The feet of our park dinosaur need claws: three toes a foot, two feet, 180 claws a year. All six toes are alike.

Each claw goes on the flat end of a soft foam toe. Datum is the middle of that end face, which is rounded, 100 mm high and 104 mm wide, and faces forward and 6° down. The claw's root must stay inside its outline. The surface of the artificial rock lies about 58 mm below the datum, except at the left foot's outer toe. That one reaches over the rock's sloping edge: the surface is about 90 mm down under the datum, and about 130 mm down where the claw's tip comes. It is foam too, so the tip may bed into it by up to 20 mm. The claw should stand at least 100 mm forward and look as if it grips the rock. It carries no working load, but stays outdoors all year.

A claw that grips has to curve down to the rock. This one is a horn built from seven round sections, from 88 mm across at the root to 6 mm at the tip. It runs 119 mm forward and ends 59 mm below the datum. With the toe's 6° tilt, the tip beds about 15 mm into the foam on five of the toes. On the left foot's outer toe the same tip would hang about 60 mm above the sloping edge and grip nothing. A claw long enough to reach that edge would go at least 70 mm into the foam on the other five, where 20 mm is the most. So all six claws stay alike, and the rock's designer is asked to raise the edge by about 70 mm under that tip, as a knob in the moulded foam. That brings the surface there to about 60 mm below the datum, and the tip beds into it by a good 10 mm. There is room for the knob, as the tip comes down nearly 60 mm inside the rock's widest outline. The rock doesn't have it yet, and until it does, the claw on that toe grips nothing.

The root is centred 2 mm above the datum, which leaves about 4 mm of toe showing above it and 8 mm at the sides and below.

Resin printing suits the curved shape and its smooth surface. Solid, the claw would be a heavy lump on a soft toe, so a cone is taken out from the root: 74 mm wide at the mouth, 20 mm at its floor and 68 mm deep. That saves about 130 cm³ of resin. The ring left at the root, 7 mm wide, is the glue face and also the thinnest wall.

The model, in FreeCAD:

```python
"""Toe claw."""

import FreeCAD as App
import Part
from FreeCAD import Vector

TOE_CLAW = [(0, 2, 0, 44), (21, 1, 4, 43), (42, -3, 10, 39), (64, -12, 17, 33), (84, -24, 26, 25), (103, -40, 37, 15), (119, -59, 50, 3)]  # forward, up, droop, radius
CLAW_HOLLOW = 37, 10, 68  # radius at the root, at the floor, depth


def horn(rows):
    """A curved, pointed horn that grows toward -x."""
    sections = []
    for forward, up, droop, radius in rows:
        circle = Part.makeCircle(radius)
        circle.Placement = App.Placement(Vector(-forward, 0, up), App.Rotation(Vector(0, 1, 0), -90 - droop))
        sections.append(Part.Wire([circle]))
    return Part.makeLoft(sections, True, True)


hollow = Part.makeCone(*CLAW_HOLLOW, Vector(0, 0, TOE_CLAW[0][1]), Vector(-1, 0, 0))
claw = horn(TOE_CLAW).cut(hollow)

result = claw
Part.show(result)
```
